Each of four lift arms on our tool carrier is a 60 × 30 × 3 mm box tube. At its rear end a 20 mm pin crosses the 30 mm width. The pin is drawn tight and turns together with the arm in a bearing on the hull.

Design the piece that gives the pin a proper seat in the tube. Take the arm's outer face as datum. The hull plate stands 9 mm outside it, the middle of the bearing 27.5 mm, and a 28 mm spacer passes through the plate and presses on your part. The pin keeps its 20 mm as far as the arm's inner face. On the inner side a 30 mm washer and a nut press on it. The spacer's length can be matched to yours.

With the actuators stalled, one pin carries up to 9 kN across its axis. Arms are welded and coated. Forty pieces a year.

Tightening the pin on the bare tube would squeeze its 3 mm walls together. A sleeve welded through both walls takes the clamping instead.

It is turned from S355 bar, which welds well to the arm: 31.9 mm outside, about 6 mm of wall, and a 19.6 mm bore. The bore is reamed to 20 mm after welding, because the heat pulls it out of round. The model shows it as turned: a bore of 20 mm from the start would leave the reamer nothing to cut.

The length is 38 mm for a 30 mm tube. It stands 2 mm proud inside and 6 mm outside, so washer and spacer bear on the sleeve and never on the tube. That leaves 3 mm to the hull plate. Its end faces are wide enough to seat the 28 mm spacer fully.

The bearing holds the pin on one side only, so the load also tilts it in the arm. At 9 kN the pin presses on its 36 mm of bore with 9,000 / (20 × 36) = 12.5 MPa on average. The bearing is 39.5 mm from the middle of that length, which makes it 12.5 × (1 + 6 × 39.5 / 36) = 95 MPa at the outer end.

The tube walls are 27 mm apart, and the inner one is 56 mm from the bearing. So the outer wall takes 9,000 × 56 / 27 = 18,700 N, and the sleeve presses on it with 18,700 / (32 × 3) = 195 MPa. Sleeve and arm are both S355, which yields at 355 MPa, so they hold.

The model, in CadQuery:

```python
"""Arm eye. z runs outward from its inner end; the arm's outer face is at z = 32."""

import cadquery as cq

PIVOT_D = 20
EYE_D = 32
EYE_LENGTH = 38
STOCK = 0.2  # left on each side of the bore, which is reamed to PIVOT_D after welding
diameter = EYE_D - 0.1
bore = PIVOT_D - 2 * STOCK
length = EYE_LENGTH

tube = cq.Workplane("XY").circle(diameter / 2).circle(bore / 2).extrude(length)

result = tube
```
